This column carries the free-running end of a turning table in a welding cell. 120 are needed a year.

- Datum: the top of a 20 mm steel foot plate, 330 mm square. Its screws stand at ±142 mm both ways, under 30 mm washers that a tool must reach.
- A 20 mm top plate, 300 mm square, has its underside 556 mm above the datum. A bearing stand is bolted to it at ±120 mm both ways.
- The table's axis lies 145 mm above that underside.
- Weight on the column: 2.7 kN.
- A fixture swung in by a hoist can push with 1 kN sideways at the axis. The column's own bending may move the axis by 0.1 mm at most.
- Column and plates become one welded, painted unit, and the plates' seats are machined afterwards.

Stiffness against the sideways push matters here; the weight causes less than 1 MPa.

I take square hollow section in S235, 200 × 200 × 8 mm, sawn to 556 mm. Its second moment of area is about 36.7 million mm⁴. As a cantilever with the force 145 mm above its end, it lets the axis move about 0.015 mm. A 100 × 4 mm tube would let it move 0.23 mm and fail.

The width also supports the top plate. The bearing stand's screws are 120 mm from the centre and the tube's faces 100 mm, so each screw pulls on only a short overhang of plate. At the foot, the washers begin 127 mm from the centre, which leaves 27 mm beside the tube for a key.

Square saw cuts are enough, since the seats are faced after welding.

CAD program (CadQuery, mm):

```python
"""Tail column."""

import cadquery as cq

CHANNEL_H = 100
TREAD_T = 4
PAD_T = 20
PLATE_T = 20
DECK_Z = CHANNEL_H + TREAD_T
FLANGE_Z = DECK_Z + PAD_T
COLUMN_Z = FLANGE_Z + PLATE_T
TAIL_COLUMN = 200
COLUMN_WALL = 8
COLUMN_R = 12
TAIL_TOP_Z = 720

side = TAIL_COLUMN
wall = COLUMN_WALL
radius = COLUMN_R
length = TAIL_TOP_Z - PLATE_T - COLUMN_Z


def centred(length, width, radius):
    return cq.Sketch().rect(length, width).vertices().fillet(radius).reset()


bore = (
    cq.Workplane("XY")
    .placeSketch(centred(side - 2 * wall, side - 2 * wall, radius - wall))
    .extrude(length)
)

result = (
    cq.Workplane("XY")
    .placeSketch(centred(side, side, radius))
    .extrude(length)
    .cut(bore)
)
```
